A depth camera looks ahead and down from the post of a driverless truck. It needs a mount that lets the fitter set its tilt and then clamp it.

Datum: the post's front face, 80 wide with corners rounded to 10, so flat over the middle 60, with two M5 threads 20 apart at the same height. The camera's foot is 60 wide and has an M5 thread in each side. That tilt axis should stand 26 ahead of the post and 10 above the threads. The camera's body is wider than its foot, 90, and its underside lies 24 above the tilt axis; in use it points 22° down. Mass 0.32 kg, indoor, with the usual shaking of a truck on concrete. 400 a year.

Two side screws into the foot are both hinge and clamp, so the mount only has to offer an ear on each side. That makes a U: 2 mm DC01, laser-cut with two bends, its base flat on the post and its ears 60 apart inside. The ears reach 44 from the post and are 50 high, ample for a third of a kilogram. They also spring in slightly as the screws are tightened, and that grips the foot.

The camera's body overhangs the ears, so it would strike their upper front corners when tilted. I cut those corners off at the same 22°, which leaves nearly 5 mm under the body.

All four holes are 5.5. The two in the base are 20 apart and 10 below the tilt axis, and a key reaches them from the front, between the ears, before the camera goes in.

The part in build123d (millimetres):

```python
"""Camera bracket, where it sits on the truck: X runs back from the truck's nose, Z up from the floor.
The post's front face is at X = 178, and the camera looks toward -X."""

import math
from functools import cache
from build123d import *

CLEAR = {3: 3.4, 4: 4.5, 5: 5.5, 6: 6.6, 8: 9, 10: 11, 12: 13.5, 16: 17.5}
POST_X = 218
POST_W = 80
CAMERA_PIVOT, CAMERA_TILT, CAMERA_FOOT_W, CAMERA_SCREW_Z = (152, 1662), 22, 60, 1652
SIDES = (-1, 1)
CUT = Mode.SUBTRACT
SIDE_VIEW, END_VIEW = Plane.XZ, Plane.YZ  # sketches in (x, z), rising toward -Y; in (y, z), rising toward +X


def grid(dx, dy, at=(0, 0)):
    """Corners of a rectangle about a point; two spots if one side is 0."""
    return sorted({(at[0] + i * dx / 2, at[1] + j * dy / 2) for i in SIDES for j in SIDES})


def outline(corners):
    """A sketch through corners (u, v) or (u, v, radius)."""
    with BuildSketch() as sketch:
        Polygon(*[c[:2] for c in corners], align=None)
        for corner in corners:
            if len(corner) > 2:
                fillet(sketch.vertices().sort_by_distance((*corner[:2], 0))[0], corner[2])
    return sketch.sketch


def folded(path, t, r):
    """Section of bent sheet: one face follows the path, the metal lies to its left, inside radius r."""
    points = [Vector(*p) for p in path]
    ways = [(b - a).normalized() for a, b in zip(points, points[1:])]
    face, back = [], []
    for p, a, b in zip(points, ways[:1] + ways, ways + ways[-1:]):
        q = p + Vector(-a.Y - b.Y, a.X + b.X) * (t / (1 + a.dot(b)))
        turn = a.cross(b).Z
        face.append((p.X, p.Y, r + t * (turn > 0)) if abs(turn) > 1e-9 else (p.X, p.Y))
        back.append((q.X, q.Y, r + t * (turn < 0)) if abs(turn) > 1e-9 else (q.X, q.Y))
    return outline(face + back[::-1])


def pad(sketch, low, high, plane=Plane.XY, mode=Mode.ADD):
    """Extrudes a sketch between two heights over a plane."""
    extrude(plane.offset(low) * sketch, amount=high - low, dir=plane.z_dir, mode=mode)


def boss(d, low, high, spots=((0, 0),), plane=Plane.XY, mode=Mode.ADD):
    with Locations(*[plane.location * Pos(u, v, (low + high) / 2) for u, v in spots]):
        Cylinder(d / 2, abs(high - low), mode=mode)


def bore(d, low, high, spots=((0, 0),), plane=Plane.XY):
    boss(d, low, high, spots, plane, CUT)


@cache
def make_camera_bracket():
    back, half, (x, z) = POST_X - POST_W / 2, CAMERA_FOOT_W / 2 + 2, CAMERA_PIVOT
    nose, slope = x - 18, math.tan(math.radians(CAMERA_TILT))
    with BuildPart() as bracket:
        pad(folded([(nose, -half), (back, -half), (back, half), (nose, half)], 2, 2), z - 22, z + 28)
        pad(outline([(nose, z + 28 - 36 * slope), (nose + 36, z + 28), (nose, z + 28)]), -half, half, SIDE_VIEW, CUT)
        bore(CLEAR[5], -half, half, [CAMERA_PIVOT], SIDE_VIEW)
        bore(CLEAR[5], back - 2, back, grid(20, 0, (0, CAMERA_SCREW_Z)), END_VIEW)
    return bracket.part


result = make_camera_bracket()
```
